Sixty times a year we need the fork that carries a tilting camera frame on a robot's pan spindle. The spindle offers a flat face with a 16 mm pilot, 2 mm high, and four M3 threads on a 24 mm circle; the tilt axis lies 25 mm above that face, the frame is 51 mm wide, and it hangs between a 20 mm servo disc with four M2 threads 7 mm from its centre on the left and a 4 mm pin in a slit clip bearing, 5.2 mm outside and made for a 3 mm wall, on the right. Lamp brackets on the frame overhang the fork's sides from 27.8 mm ahead of the axis and about 19 mm above it, and swing 10° down and 70° up; a knock at the lens, 55 mm from the axis, is 20 N sideways, and a 3.4 mm cable loom must be held on the right side. The spindle turns 190° each way, and under the fork, 30.1 mm from the spindle's axis, sit two M3 screws of the robot's nose that a 2 mm key must reach from above.

A U-shaped fork with pads and cable features prints well in PA12 powder, and the clip bearing already sets a 3 mm wall. The sides stand 54 mm apart, 1.5 mm clear of the frame on each side.

They are 62 mm long at the foot. If one side took the whole knock with the lens straight above the axis, 20 N x 77 mm over 93 mm³ would give 17 MPa, well within PA12.

At full height, 47 mm, square upper corners would foul the lamp brackets, so I cut them off by 11 mm. The bearing is slit and takes its bore from its seat, and a printed hole isn't accurate enough for that. The seat is printed at 4.8 mm and drilled to 5.25 mm in a jig; the bearing takes 5.2 to 5.38 mm (H13). A hole drawn at 5.2 mm would leave the drill only 0.025 mm a side, and if it printed 0.3 mm large, at 5.5 mm, it would stay 0.12 mm too wide. From 4.8 mm the same error gives 5.1 mm, and the drill still cuts all round. The lead-in is 6.2 mm wide at its mouth, so 0.475 mm a side is left of it after drilling.

The floor has a 16.3 mm hole that centres on the pilot. On the right side a 6 mm pad takes the screw of the loom's clip.

The part in OpenSCAD (millimetres):

```openscad
// Yoke.

$fn = 96;

LEAD_IN = 0.5;
M3_CLEAR = 3.4;
NOSE_SCREW = [28, -154];
PAN_Y = -143;
SPINDLE_PILOT = 16;
YOKE_PCD = 24;
YOKE_Z = 72;
YOKE_X = 30;
YOKE_Y = 31;
YOKE_H = 47;
YOKE_T = 3;
YOKE_CHAMFER = 11;
YOKE_FILLET = 1.5;
TILT_Z = 97;
HORN_SCREW_R = 7;
HORN_HOLE = 6.5;
PIVOT_BUSH_D = 5.2;
PIVOT_PRINT_D = 4.8;  // the bearing's seat as printed; it is drilled to 5.25 in a jig
KEY_HOLE_D = 4.5;     // panned over them, it lets a key reach the front nose screws
KEY_HOLE_X = 16;
CABLE_CLIP_Y = 25;
CABLE_CLIP_PAD = [6, 1.5];

axis = TILT_Z - YOKE_Z;
inner = YOKE_X - YOKE_T;
eps = 0.01;

module ring_of(pcd, count = 4, start = 45) {
    for (k = [0 : count - 1])
        rotate(start + 360 * k / count) translate([pcd / 2, 0]) children();
}

// sketch in y and z, extruded along +x from the given x
module from_x(x, amount) {
    translate([x, 0, 0]) rotate([90, 0, 90]) linear_extrude(amount) children();
}

module cheek() {
    polygon([
        [-YOKE_Y, 0],
        [YOKE_Y, 0],
        [YOKE_Y, YOKE_H - YOKE_CHAMFER],
        [YOKE_Y - YOKE_CHAMFER, YOKE_H],
        [-YOKE_Y + YOKE_CHAMFER, YOKE_H],
        [-YOKE_Y, YOKE_H - YOKE_CHAMFER]
    ]);
}

// tall block with rounded lower corners
module trough(half_width, bottom) {
    offset(r = YOKE_FILLET) offset(delta = -YOKE_FILLET)
        translate([-half_width, bottom]) square([2 * half_width, 2 * YOKE_H]);
}

module body() {
    intersection() {
        from_x(-YOKE_X - 1, 2 * YOKE_X + 2) cheek();
        rotate([90, 0, 0]) linear_extrude(2 * YOKE_Y + 2, center = true)
            difference() {
                trough(YOKE_X, 0);
                trough(inner, YOKE_T);
            }
    }
}

// 45 degree chamfer of a hole's rim, in a face at z = 0 that looks up
module rim_chamfer(r, size) {
    translate([0, 0, -size - eps])
        cylinder(r1 = r - eps, r2 = r + size + eps, h = size + 2 * eps);
}

module floor_hole(r) {
    translate([0, 0, -eps]) cylinder(r = r, h = YOKE_T + 2 * eps);
}

difference() {
    union() {
        body();
        // pad for the loom's clip
        from_x(-inner - 1, CABLE_CLIP_PAD[1] + 1)
            translate([CABLE_CLIP_Y, axis]) circle(d = CABLE_CLIP_PAD[0]);
    }

    // right cheek: pivot, slot for a tie, and the clip's screw
    from_x(-YOKE_X - eps, YOKE_T + CABLE_CLIP_PAD[1] + 2 * eps) {
        translate([0, axis]) circle(d = PIVOT_PRINT_D);
        translate([12, axis + 3]) hull()
            for (s = [-1, 1]) translate([0, s * (9 - 3) / 2]) circle(d = 3);
        translate([CABLE_CLIP_Y, axis]) circle(r = 1.4);
    }
    translate([-inner, 0, axis]) rotate([90, 0, 90])
        rim_chamfer(PIVOT_PRINT_D / 2, LEAD_IN + (PIVOT_BUSH_D - PIVOT_PRINT_D) / 2);  // deep enough to outlast the drill

    // left cheek: the servo's horn
    from_x(inner - eps, YOKE_T + 2 * eps) translate([0, axis]) {
        circle(d = HORN_HOLE);
        ring_of(2 * HORN_SCREW_R, start = 0) circle(r = 1.15);
    }

    // floor: key hole, spindle and its screws
    translate([KEY_HOLE_X, sqrt(pow(norm(NOSE_SCREW - [0, PAN_Y]), 2) - pow(KEY_HOLE_X, 2)), 0])
        floor_hole(KEY_HOLE_D / 2);
    floor_hole(SPINDLE_PILOT / 2 + 0.15);
    translate([0, 0, YOKE_T]) rim_chamfer(SPINDLE_PILOT / 2 + 0.15, LEAD_IN);
    mirror([0, 0, 1]) rim_chamfer(SPINDLE_PILOT / 2 + 0.15, LEAD_IN);
    ring_of(YOKE_PCD) floor_hole(M3_CLEAR / 2);
}
```
